The spindle carries a small chuck at the front of a revolving lathe centre and turns at up to 2,500 rpm. Zero is the plane where it pushes on the thrust bearing, positive toward the chuck.

- Needle bearing without an inner ring, for a 12 mm shaft: -52.5 to -42.5.
- Housing bore between the bearings: 17 mm.
- Thrust bearing, 20 mm bore: -10 to 0.
- Ball bearing, 25 mm bore, inner ring 30.4 outside: 2.5 to 11.5. It is pressed on from the front against a stop.
- Retaining ring, 25.5 mm bore: 11.5 to 18.
- Chuck: seats at 19. Its 16 mm centring bore is 7.5 deep, followed by an M14 x 1 thread up to 24 mm from the seat.

Thrust is 3,000 N. A side load of 300 N acts at 67.5, where total movement may reach 0.05 mm. The spindle must be held from the front, through a 13 mm hole, while the chuck is screwed on. Quantity: 1,500 a year.

The needles run directly on the shaft, so it needs a hard surface. I turn it from 16MnCr5, case-harden it to 60 HRC and grind it between centres. The thread stays soft.

Stiffness decides the stem. At 16 mm it just clears the 17 mm bore. Taken as 16 mm over the whole 54.5 mm span, it gives 300 x 60.5² x 54.5 / (3 x 210,000 x 3,217) = 0.030 mm at the load, three fifths of what is allowed.

A 28.5 mm collar, 2.5 mm thick, takes thrust on one face and stops the ball bearing on the other. It stays below the inner ring's 30.4 mm, clear of the seal.

A ground pilot with 0.01 mm of play, 7 mm long including its run-out groove, centres the chuck, and the M14 x 1 thread draws it against the seat. A 6 mm hexagon socket in the front end takes the holding key. Its 60 degree mouth also serves as the grinding centre.

The part in CadQuery (millimetres):

```python
"""Spindle."""

from math import radians, tan
import cadquery as cq

EDGE = 0.5  # broken edges
RELIEF_W, RELIEF_H = 2, 0.3  # run-outs for the grinding wheel
THREAD_RELIEF_H = 0.75
KEY_AF, KEY_DEPTH, KEY_HOLE = 6, 5, 6  # hexagon sockets and their chip room
BALL_BORE = 25
THRUST_BORE = 20
THRUST_H = 10
NEEDLE_BORE = 12
SPACER_W = 0.5
BALL_SEAT = BALL_BORE + 0.006
POCKET_Z = 7
COLLAR_L = 2.5
NEEDLE_Z = -35
NEEDLE_LAND = 1
THRUST_Z = POCKET_Z + SPACER_W
COLLAR_Z = THRUST_Z + THRUST_H
COLLAR_D, SEAT_Z = 28.5, 19  # the chuck seats on the end of the ball bearing's seat
REGISTER_D, REGISTER_L, REGISTER_PLAY = 16, 7, 0.01  # ground pilot that centres the chuck
NOSE_THREAD, NOSE_L = 14, 22  # M14 x 1 chuck nose
STEM_D, STEM_Z, JOURNAL_L = 16, -11.5, 12
TAIL_Z = NEEDLE_Z - NEEDLE_LAND - COLLAR_Z
CENTRE_D = 3  # 60 degree centre hole


def drill_point(d, angle=140):
    return d / 2 / tan(radians(angle / 2))


def key_socket():
    """A broached hexagon in its drilled hole, from z = 0 down. Its mouth is a 60 degree centre."""
    hole = (
        cq.Workplane("XZ")
        .polyline([(0, 0), (0, -KEY_HOLE - drill_point(KEY_AF)), (KEY_AF / 2, -KEY_HOLE),
                   (KEY_AF / 2, -drill_point(2, 60)), (KEY_AF / 2 + 1, 0)])
        .close()
        .revolve(360, (0, 0, 0), (0, 1, 0))
    )
    hexagon = (
        cq.Workplane("XY")
        .polygon(6, KEY_AF, circumscribed=True)
        .extrude(-KEY_DEPTH)
        .rotate((0, 0, 0), (0, 0, 1), 30)
    )
    return hole.union(hexagon)


nose, core, end = NOSE_THREAD / 2, NOSE_THREAD / 2 - THREAD_RELIEF_H, SEAT_Z + NOSE_L
journal_end, register, register_end = TAIL_Z + JOURNAL_L, (REGISTER_D - REGISTER_PLAY) / 2, SEAT_Z + REGISTER_L
spindle = (
    cq.Workplane("XZ")  # needle journal, stem, thrust seat, collar, ball seat, register, thread
    .polyline([(0, TAIL_Z + drill_point(CENTRE_D, 60)), (CENTRE_D / 2, TAIL_Z), (NEEDLE_BORE / 2 - EDGE, TAIL_Z),
               (NEEDLE_BORE / 2, TAIL_Z + 2 * EDGE), (NEEDLE_BORE / 2, journal_end),
               (STEM_D / 2, journal_end + STEM_D - NEEDLE_BORE), (STEM_D / 2, STEM_Z),
               (THRUST_BORE / 2, STEM_Z + (THRUST_BORE - STEM_D) / 2), (THRUST_BORE / 2, 0),
               (COLLAR_D / 2, 0), (COLLAR_D / 2, COLLAR_L), (BALL_SEAT / 2, COLLAR_L),
               (BALL_SEAT / 2, SEAT_Z - 2 * EDGE), (BALL_SEAT / 2 - EDGE, SEAT_Z), (register, SEAT_Z),
               (register, register_end - EDGE), (register - EDGE, register_end), (core, register_end),
               (core, register_end + RELIEF_W), (nose, register_end + RELIEF_W),
               (nose, end - THREAD_RELIEF_H), (core, end), (0, end)])
    .close()
    .revolve(360, (0, 0, 0), (0, 1, 0))
)
for d, z in ((THRUST_BORE, -RELIEF_W), (BALL_BORE, COLLAR_L), (REGISTER_D, SEAT_Z)):
    relief = cq.Workplane("XY", origin=(0, 0, z)).circle(d / 2 + 1).circle(d / 2 - RELIEF_H).extrude(RELIEF_W)
    spindle = spindle.cut(relief)
# holds the spindle while the chuck is screwed on or off
spindle = spindle.cut(key_socket().translate((0, 0, end)))

result = spindle
```
